Outer cap of a robot's drive wheel. It takes the torque from a sliding coupling to the hub and keeps grease in.

- Datum: the aluminium hub's outer face, outward positive.
- Hub: 126 mm outside, pilot bore 101 mm and 10.5 deep, six M5 threads on a 113 mm circle.
- Tyre rim: its flange, 100 mm bore, is clamped by the same screws, with its inner face at +5.
- Gearbox flange: 85 mm across, ends at −5.5.
- Bronze slider: 78 × 64 × 6 mm, corners R16, from +1 to +7. The cap drives its 78 mm width; it must slide 1 mm each way along the 64, with 0.7 mm end play.
- Coupling dog inside the slider: ends at +6.5, its screw heads at +9.3 within 41 mm.
- Peak torque: 25.5 N m, both ways.
- Nothing beyond +14.
- 200 a year.

The cap has to be concentric with the hub and square to the slider, so it is turned from 6061-T6 and then milled. Spigot and recess come from one chucking. The spigot, 100.95 mm, enters the pilot 8.5 mm deep and stops 2 mm short of its end. The 5 mm flange fills the space under the tyre's rim.

The milled pocket is 78.08 × 66 mm with R16 corners, and 6.7 mm deep. It is close on the driven width and has 1 mm to spare each way along the other. On each driven side the slider has 32 mm of straight face. At peak torque about 1,190 N bears on half of it: 1,190 / (16 × 5.2) = 14 MPa on average, which greased aluminium can take.

The boss is 98 mm across, which leaves 4.4 mm of wall at the pocket's corners. A 44 mm recess clears the dog's screw heads by 0.7 mm, under a closed end 2 mm thick that holds the grease.

The model, in CadQuery:

```python
"""Hub cap. Takes the slider's torque out to the hub and the tyre's rim, and keeps the grease in. z points outward, and the hub's outer face is at z = 35.5."""

import cadquery as cq

CLEAR = {3: 3.4, 4: 4.5, 5: 5.5, 6: 6.6, 8: 9}  # clearance holes by screw size
TYRE_W = 55
TYRE_OUT = 8
HOUSING_END = 25
RIM_HOLES = (113, 6, 0)
RIM_D = 126
RIM_PLAY = 0.1
CAP_PILOT_D = 101
CAP_T, CAP_D, CAP_END, CAP_WALL = 5, 98, 47.5, 2
DOG_STEP = 36.5
SLIDER = (78, 64, 6)
SLIDER_R = 16
SLIDE_PLAY = 0.08
FLOAT = 1
END_FLOAT = 0.7

HUB_FACE = TYRE_OUT + TYRE_W / 2
CAP_BORE, CAP_FLOOR, CAP_RECESS, CAP_BACK, RIM_FACE = 90, DOG_STEP, 44, HOUSING_END + 2, HUB_FACE + CAP_T
CAP_POCKET = (SLIDER[0] + SLIDE_PLAY, SLIDER[1] + 2 * FLOAT, SLIDER[2] + END_FLOAT)

# the spigot stays clear of the pilot bore's end
spigot = (
    cq.Workplane("XY", origin=(0, 0, CAP_BACK))
    .circle((CAP_PILOT_D - 0.05) / 2)
    .extrude(HUB_FACE - CAP_BACK)
    .faces("<Z").edges().chamfer(0.5)
)
flange = (
    cq.Workplane("XY", origin=(0, 0, HUB_FACE))
    .circle(RIM_D / 2 - RIM_PLAY)
    .extrude(CAP_T)
    .faces(">Z").edges().chamfer(0.8)
)
crown = (
    cq.Workplane("XY", origin=(0, 0, RIM_FACE))
    .circle(CAP_D / 2)
    .extrude(CAP_END - RIM_FACE)
    .faces(">Z").edges().chamfer(3)
)

bore = cq.Workplane("XY", origin=(0, 0, CAP_BACK)).circle(CAP_BORE / 2).extrude(CAP_FLOOR - CAP_BACK)
# the recess of the dog's screws
recess = cq.Workplane("XY", origin=(0, 0, CAP_BACK)).circle(CAP_RECESS / 2).extrude(CAP_END - CAP_WALL - CAP_BACK)
pocket = (
    cq.Workplane("XY", origin=(0, 0, CAP_FLOOR))
    .rect(*CAP_POCKET[:2])
    .extrude(CAP_POCKET[2])
    .edges("|Z").fillet(SLIDER_R)
)
rim_holes = (
    cq.Workplane("XY", origin=(0, 0, CAP_BACK))
    .polarArray(RIM_HOLES[0] / 2, RIM_HOLES[2], 360, RIM_HOLES[1])
    .circle(CLEAR[5] / 2)
    .extrude(CAP_END - CAP_BACK)
)

cap = spigot.union(flange).union(crown).cut(bore).cut(recess).cut(pocket).cut(rim_holes)

result = cap
```
